- Fixed root of the rail sweeper in front of each wheel of a rail cart; four per cart, 120 a year.
- Datum: underside of the wheel seat, a level plate 260 mm wide that this part hangs from. The rail head is 241 mm below.
- A removable sweeper plate, 140 wide and 10 thick, lies on its front face, held by two M10 bolts 104 mm apart and 24.5 mm below the datum.
- Something on the rail may push the tip of the sweeper's blade, 231 mm below the datum, along the track. The sweeper bends at about 3 kN; this part must outlast it.
- Behind the sweeper, an adjustable blade can rise to 51 mm below the datum, in this part's plane.

The part that can't be unbolted has to yield last. At its root the push works on a lever of 231 mm. A plate 256 wide and 10 thick has 256 x 10² / 6 = 4,267 mm³, so in S235 it holds 4,267 x 235 / 231 = 4.3 kN. That is well over the sweeper's 3.

The width leaves 2 mm of the seat free at each end for the weld. The depth is 45, which keeps 6 clear of the blade at its highest. It also puts 20.5 of plate below the bolts for the sweeper to pry against. The two holes are 11 for M10, and the lower corners are rounded to 5.

It is a flat laser-cut piece, welded and painted with the frame.

The part in CadQuery (millimetres):

```python
"""Sweeper bar. Y is up: the datum, the underside of the seat, is y = 261, and the rail head is y = 20. Z = 0 is the middle of the thickness."""

import cadquery as cq

PLATE_T = 10
BEAM_W = 260
AXLE_Z = 170
SEAT_OFF = 90
SHIM_T = 1  # nominal shims between the wheel's bearing housings and the seat
SWEEPER_H = 45
TONGUE_W = 140
SEAT_Z = AXLE_Z + SEAT_OFF + SHIM_T
SIDES = (-1, 1)

SWEEPER_BOLTS = [(d * (TONGUE_W / 2 - 18), SEAT_Z - SWEEPER_H / 2 - 2) for d in SIDES]

half = BEAM_W / 2 - 2
bar = (
    cq.Workplane("XY")
    .center(0, SEAT_Z - SWEEPER_H / 2)
    .box(2 * half, SWEEPER_H, PLATE_T)
    .edges("|Z and <Y")
    .fillet(5)
)
bolt_holes = cq.Workplane("XY").pushPoints(SWEEPER_BOLTS).circle(11 / 2).extrude(PLATE_T, both=True)

result = bar.cut(bolt_holes)
```
